We need a screw closure for a glass neck; heights are from the neck's rim, with the closure tight. The neck is 18-400: one right-hand start, pitch 3.175 mm, 17.7 mm over the crest, 15.5 mm at the root. Its crest runs from 1.5 to 6.26 mm below the rim, and its shoulder starts at 9.05 mm. Your thread's root is 18.1 mm.

A rubber disc, 16 mm across and 1.5 mm thick, seals on the rim, which squeezes it by 0.3 mm. It must be the only stop, and must stay in the closure without glue.

Machines tighten to 900 N mm, which clamps with about 175 N; gloved fingers open it at about 450 N mm. It is frozen at -20 °C, steamed at 121 °C while half a turn loose, and wiped with ethanol and bleach. Room is a 24 mm square cell, 10 mm high above the rim. Yearly need: 2,000,000.

Injection-moulded medical polypropylene bears the steam and wipes; its toughness at -20 °C needs testing. The disc sits in a pocket 15.7 mm across, 0.3 mm tight, behind a 35° ledge that leads it in. The skirt ends 8.6 mm below the rim, 0.45 mm above the shoulder's start, so the disc stops the cap first. With a 2.2 mm roof the whole is 12 mm high.

At 175 N the skirt's thinnest ring, from the 18.1 mm thread root to 20.6 mm at the flutes, carries 175/76 = 2.3 MPa on average. A 0.8 mm radius eases the corner where the thread ends.

Fingers grip 88 ribs, 21.2 mm across, which run along the mould's pull with 0.5° of draft. The threaded core unscrews; eight notches in the mouth's face, 1.5 mm wide and 0.5 mm deep, keep the cap from turning with it. The bore is drawn plain at 17.9 mm, between neck and cap sizes.

CAD program (FreeCAD, mm):

```python
"""Cap, mouth down: z = 0 is the mouth's face, 8.6 mm below the neck's rim, and z runs up to the roof."""

import FreeCAD as App
import Part
from FreeCAD import Vector
from math import radians, sin, tan

HEIGHT = 65  # from the foot of the glass to the cap's top; the heights CAP_Z to LEDGE_Z start there too
THREAD_D = 17.9  # neck (17.7) and cap (18.1) plain at the size between the two
PITCH = 3.175
TURNS = 1.5
LIP_H = 0.9  # plain lip, which keeps the thread clear of the sealing face
FLANK_H = 0.6
CAP_D = 21.2  # over the ribs, at their foot
CAP_H = 12
TOP_R = 1.5
BAND_D = 21.7
BAND_H = 1.6
BAND_R = 0.6
DRAFT = 0.5
RIBS = 88
FLUTE_DEPTH = 0.2  # of the right-angled flute between two ribs
FLUTE_FLANK = 0.5  # runs out past the ribs' crests
FLUTE_DRAFT = 0.75  # along its root, which gives each flank half a degree
ROOF = 2.2
ROOF_R = 0.3  # inside corner
MOUTH_D = 18.2  # clears the neck's thread
LEAD_IN = 0.5
POCKET_D = 15.7  # grips the liner; within the thread's crests, so that the core unscrews freely
LEDGE_SLOPE = 35  # leads the liner into its pocket
LEDGE_R = 0.3
RUN_OUT_R = 0.8  # from the end of the thread into the ledge
NOTCHES = 8  # in the mouth's face; they hold the cap while the core unscrews
NOTCH_D = 20.2  # over their ends
NOTCH_W = 1.5
NOTCH_H = 0.5
LINER_T = 1.5  # the rubber disc
SQUEEZE = 0.3  # by the rim, at the closing torque
CAP_Z = HEIGHT - CAP_H
LINER_Z = HEIGHT - ROOF - LINER_T
RIM_Z = LINER_Z + SQUEEZE
THREAD_TOP = RIM_Z - LIP_H - FLANK_H
THREAD_FOOT = THREAD_TOP - TURNS * PITCH
LEDGE_Z = LINER_Z - (THREAD_D - POCKET_D) / 2 * tan(radians(LEDGE_SLOPE))
ORIGIN = Vector(0, 0, 0)
UP = Vector(0, 0, 1)


def turned(corners):
    """Solid of revolution about Z from its profile's corners (x, z, corner radius)."""
    points = [Vector(x, 0, z) for x, z, r in corners]
    runs = []  # the points of each corner: one if sharp, three on its arc if rounded
    for i, (x, z, r) in enumerate(corners):
        p = points[i]
        if r == 0:
            runs.append([p])
            continue
        back = (points[i - 1] - p).normalize()
        ahead = (points[(i + 1) % len(points)] - p).normalize()
        half = back.getAngle(ahead) / 2
        middle = (back + ahead).normalize()
        runs.append([p + back * (r / tan(half)), p + middle * (r / sin(half) - r), p + ahead * (r / tan(half))])
    edges = []
    for i, run in enumerate(runs):
        edges.append(Part.LineSegment(runs[i - 1][-1], run[0]).toShape())
        if len(run) == 3:
            edges.append(Part.Arc(*run).toShape())
    return Part.Face(Part.Wire(edges)).revolve(ORIGIN, UP, 360)


skirt_h = CAP_H - BAND_R
seat = CAP_H - ROOF

# Skirt and roof
cap = Part.makeCone(CAP_D / 2, CAP_D / 2 - skirt_h * tan(radians(DRAFT)), skirt_h, Vector(0, 0, BAND_R))
cap = cap.makeFillet(TOP_R, [e for e in cap.Edges if e.CenterOfMass.z > CAP_H - 0.01])

# Grip ribs, between flutes that run out in the rounded edge
flute = Part.makeBox(FLUTE_FLANK, FLUTE_FLANK, CAP_H)
flute.rotate(ORIGIN, UP, -45)
flute.rotate(ORIGIN, Vector(0, 1, 0), -FLUTE_DRAFT)
flute.translate(Vector(CAP_D / 2 - FLUTE_DEPTH, 0, 0))
cap = cap.cut([flute.rotated(ORIGIN, UP, i * 360 / RIBS) for i in range(RIBS)])

# Smooth band round the mouth
band = turned([(0, 0, 0), (BAND_D / 2, 0, BAND_R), (BAND_D / 2, BAND_H, BAND_R), (0, BAND_H, 0)])
cap = cap.fuse(band).removeSplitter()

# Mouth, GPI 18-400 thread, ledge and liner pocket
room = turned([
    (0, 0, 0),
    (MOUTH_D / 2 + LEAD_IN, 0, 0),
    (MOUTH_D / 2, LEAD_IN, 0),
    (THREAD_D / 2, THREAD_FOOT - CAP_Z, 0),
    (THREAD_D / 2, LEDGE_Z - CAP_Z, RUN_OUT_R),
    (POCKET_D / 2, LINER_Z - CAP_Z, LEDGE_R),
    (POCKET_D / 2, seat, ROOF_R),
    (0, seat, 0),
])
cap = cap.cut(room)

# Notches in the mouth's face
notch = Part.makeBox(NOTCH_D - MOUTH_D, NOTCH_W, NOTCH_H, Vector(MOUTH_D - NOTCH_D / 2, -NOTCH_W / 2, 0))
cap = cap.cut([notch.rotated(ORIGIN, UP, i * 360 / NOTCHES) for i in range(NOTCHES)])

result = cap
Part.show(result)
```
